A thigh cuff is drawn tight by a lace between its rear pad and its front pad. On the front pad the lace needs something to pull on.

- The front pad's outer face has a radius of 63 mm and ends 66 degrees from the front of the thigh. A hard plate covers its first 25 degrees.
- Two sew-on lace guides sit at 55 degrees, 13 mm above and below the pad's middle. Each base is 12 mm round the thigh and 16 high.
- When the cuff pulls the thigh forward with 43 N, about half comes through this side, or 11 N at each guide, besides the tightening.
- Stitches go through the pad to a cloth liner behind it.
- It gets wet and muddy, and must not fray.

The foam pad alone would stretch and tear at two small guides, so a sheet of 1.5 mm coated cloth spreads their pull into a longer seam. It is laser-cut, which needs no die and melts the edge shut, so that it does not fray. For this the cloth must be polyester or nylon coated with polyurethane, never with PVC, which gives off hydrogen chloride under the laser. The cloth is limp enough to follow the pad's round without forming.

The edge at the pad's end, where the lace pulls, is 56 mm high, so both guides' bases lie wholly on the cloth. From there the tab narrows toward the front, over a length of 26 mm, and stops at 43 degrees, well clear of the plate. The two front corners have radii of 18 mm, so the seam turns gently and has no point where peeling could start. The rear corners have 3 mm.

CAD program (build123d, mm):

```python
"""Lace tab. The origin lies in the middle of the cloth's thickness and of the pad's height, 8 mm behind the tab's wide edge, or 74 degrees from the front of the thigh. There x runs round toward the front, y up the thigh and z outward."""

import math
from functools import cache
from build123d import *

THIGH_R = 58
PAD = 5
LACE_TAB = (26, 56, 1.5)


def sin(angle):
    return math.sin(math.radians(angle))


def cos(angle):
    return math.cos(math.radians(angle))


def broken(points):
    """An outline's corners (a, b) or (a, b, break): a positive break is a chamfer, a negative one a radius. Gives (point, middle of the arc that leads to it, or None)."""
    out = []
    for before, here, after in zip([points[-1], *points], points, [*points[1:], points[0]]):
        corner, size = Vector(here[:2]), here[2] if len(here) > 2 else 0
        back, on = ((Vector(p[:2]) - corner).normalized() for p in (before, after))
        if size > 0:
            out += [(corner + back * size, None), (corner + on * size, None)]
        elif size < 0:
            half = back.get_angle(on) / 2
            reach = -size * cos(half) / sin(half)
            out += [(corner + back * reach, None), (corner + on * reach, corner - (back + on).normalized() * size * (1 / sin(half) - 1))]
        else:
            out.append((corner, None))
    return out


def outline(points):
    """The face inside such an outline."""
    row = broken(points)
    edges = [Edge.make_three_point_arc(a, middle, b) if middle else Edge.make_line(a, b) for (a, _), (b, middle) in zip([row[-1], *row], row) if (b - a).length > 1e-6]
    face = Face(Wire(edges))
    return face if face.normal_at().Z > 0 else -face


def bend_of(step):
    """Radius, angle, skew, and the length that a bend takes of the middle line."""
    radius, angle, skew = (*step, 0)[:3]
    return radius, angle, skew, radius * math.radians(abs(angle)) / cos(skew)


def length_of(course):
    return sum(bend_of(step)[3] if isinstance(step, tuple) else step for step in course)


def along(course, distance=math.inf):
    """The place that a course has reached after that distance: x onward, y across, z out of the cloth. A positive bend turns toward z."""
    place = Location()
    for step in course:
        run = min(length_of([step]), distance)
        if isinstance(step, tuple):
            radius, angle, skew, whole = bend_of(step)
            axis = Pos(0, 0, math.copysign(radius, angle))
            place *= Rot(0, 0, skew) * Pos(0, -run * sin(skew)) * axis * Rot(0, -angle * run / whole, 0) * axis.inverse() * Rot(0, 0, -skew)
        else:
            place *= Pos(run, 0)
        distance -= run
    return place


def band(course, width, thick):
    """A strip of even width laid along a course."""
    skews = [bend_of(step)[2] if isinstance(step, tuple) else None for step in course]
    parts = []
    for k, step in enumerate(course):
        start, run = length_of(course[:k]), length_of([step])
        cross = lambda share, skew: Wire.make_polygon([(along(course, start + run * share) * Pos(-y * sin(skew) / cos(skew), y, z)).position for y, z in ((-width / 2, -thick / 2), (width / 2, -thick / 2), (width / 2, thick / 2), (-width / 2, thick / 2))])
        if skews[k]:
            count = 4 + round(abs(step[1]) / 10)
            parts.append(Solid.make_loft([cross(n / count, skews[k]) for n in range(count + 1)]))
        elif skews[k] == 0:
            axis = Axis((0, 0, math.copysign(step[0], step[1])), (0, -math.copysign(1, step[1]), 0)).located(along(course, start))
            parts.append(Solid.revolve(Face(cross(0, 0)), abs(step[1]), axis))
        else:
            before, after = (skews[n] or 0 if 0 <= n < len(course) else 0 for n in (k - 1, k + 1))
            shift = lambda skew: width / 2 * sin(skew) / cos(skew)
            flat = outline([(shift(before), -width / 2), (run + shift(after), -width / 2), (run - shift(after), width / 2), (-shift(before), width / 2)])
            parts.append(Solid.extrude(flat, (0, 0, thick)).moved(along(course, start) * Pos(0, 0, -thick / 2)))
    return parts[0].fuse(*parts[1:], tol=1e-4) if parts[1:] else parts[0]


def draped(wire, course):
    """The edges of a flat outline, each as a row of places on the course; they are parted where a bend starts or ends."""
    marks = [length_of(course[:k]) for k in range(1, len(course))]
    for edge in wire.edges():
        cuts = [edge]
        for mark in marks:
            cuts = [part for e in cuts for part in (e.split(Plane.YZ.offset(mark), Keep.BOTH) if e.bounding_box().min.X + 1e-3 < mark < e.bounding_box().max.X - 1e-3 else [e]) for part in part.edges()]
        for e in cuts:
            count = 8 + round(e.length / 8)
            yield [along(course, p.X) * Pos(0, p.Y) for p in (e @ (n / count) for n in range(count + 1))]


def rolled(flat, course, thick):
    """A flat blank, rolled along a course that has no skew."""
    box = flat.bounding_box()
    sheet = band(course, 2 * max(-box.min.Y, box.max.Y) + 10, thick)
    rim = [Face.make_surface_from_curves(*(Edge.make_spline([(p * Pos(0, 0, z)).position for p in row]) for z in (-thick / 2 - 0.5, thick / 2 + 0.5))) for row in draped(flat.outer_wire(), course)]
    inside = (along(course, flat.center().X) * Pos(0, flat.center().Y)).position
    return next(s for s in sheet.split(Shell(rim), Keep.ALL) if s.is_inside(inside))


def round_course(length, radius):
    """A course of one arc round the thigh, a little longer than the piece."""
    return [(radius, -math.degrees((length + 2 * 8) / radius))]


PAD_OUT = THIGH_R + PAD
LACE_TAB_COURSE = round_course(LACE_TAB[0], PAD_OUT + LACE_TAB[2] / 2)


def lace_tab_blank():
    with BuildSketch() as blank:
        add(outline([(8, -LACE_TAB[1] / 2, -3), (8 + LACE_TAB[0], -LACE_TAB[1] / 2 + 8, -18), (8 + LACE_TAB[0], LACE_TAB[1] / 2 - 8, -18), (8, LACE_TAB[1] / 2, -3)]))
    return blank.face()


def finished(shape):
    with BuildPart() as piece:
        add(shape)
    return piece.part


@cache
def make_lace_tab():
    return finished(rolled(lace_tab_blank(), LACE_TAB_COURSE, LACE_TAB[2]))


result = make_lace_tab()
```
